A unit that works an excavator's travel levers stands on the cab floor. Its front has legs of its own; this part supports and anchors the rear. Heights are from the floor under the part, and widths from its middle.
- The unit ends in an upright flange, 4.8 mm thick, with holes for M6 bolts at ±37 mm. On a level floor they are 76 mm up.
- The floor here may be up to 70 mm lower than at the front, or 10 mm higher. The part must suit all of these.
- M8 bolts go into the floor, behind the flange.
- There is 50 mm of free room behind the flange.
- The M6 bolts bring 320 N fore and aft, and the floor bolts hold down 430 N.
- Mud and water lie on the floor.
- 20 a year.

An angle with upright slots answers the changing floor. The slots for the M6 bolts run from 62 to 155 mm between their end centres, so the floor may be 14 mm higher or 79 mm lower. Further slots lie beside and above them.

At 20 a year I laser-cut it and bend it once. 5052-H32 sheet, 4.76 mm thick, bends well at a 6 mm inside radius and stands wet floors bare. The plate is 256 mm wide and 209 mm high, and its 38 mm foot stays within the free room. The M8 holes are at ±100 mm and 25 mm back, so the bolt heads clear the bend.

The bend carries most. On a floor 70 mm lower, 320 N at 146 mm gives 46.7 N m, and 430 N at the floor bolts adds 9.7 N m. Over 256 × 4.76² / 6 = 967 mm³ that is 58 MPa, modest for this alloy.

The model, in CadQuery:

```python
"""Back plate."""

import cadquery as cq

SIDES = (1, -1)  # the driver's left, then the driver's right
CLEAR = {3: 3.4, 4: 4.5, 5: 5.5, 6: 6.6, 8: 9}
BASE_T = 4.76
BASE_R = 6
CORNER_R = 5
BACK_PLATE_HALF = 128
BACK_PLATE_H = 209
BACK_PLATE_FOOT = 38
BACK_PLATE_R = 8
SLOT_W = 7
BACK_SLOTS = [(22, 62, 155), (37, 62, 155), (67, 108, 194), (84, 108, 194), (101, 108, 194)]
HEEL_HOLES = [(s * 100, 25) for s in SIDES]  # for M8 floor bolts, which keep the unit from tipping forward


def back_slots():
    slots = cq.Workplane("XZ")
    for x, low, high in BACK_SLOTS:
        mid = (low + high) / 2
        slots = slots.pushPoints([(x, mid), (-x, mid)]).slot2D(high - low + SLOT_W, SLOT_W, 90)
    return slots.extrude(BASE_T, both=True)


outer_r = BASE_R + BASE_T
plate = (
    cq.Workplane("YZ")
    .moveTo(0, BACK_PLATE_H)
    .lineTo(0, outer_r)
    .tangentArcPoint((outer_r, 0), relative=False)
    .lineTo(BACK_PLATE_FOOT, 0)
    .lineTo(BACK_PLATE_FOOT, BASE_T)
    .lineTo(outer_r, BASE_T)
    .tangentArcPoint((BASE_T, outer_r), relative=False)
    .lineTo(BASE_T, BACK_PLATE_H)
    .close()
    .extrude(BACK_PLATE_HALF, both=True)
)
plate = plate.edges("|Y and >Z").fillet(BACK_PLATE_R)
plate = plate.edges("|Z and >Y").fillet(CORNER_R)
plate = plate.cut(back_slots())
heel_holes = cq.Workplane("XY").pushPoints(HEEL_HOLES).circle(CLEAR[8] / 2).extrude(BASE_T)
plate = plate.cut(heel_holes)

result = plate
```
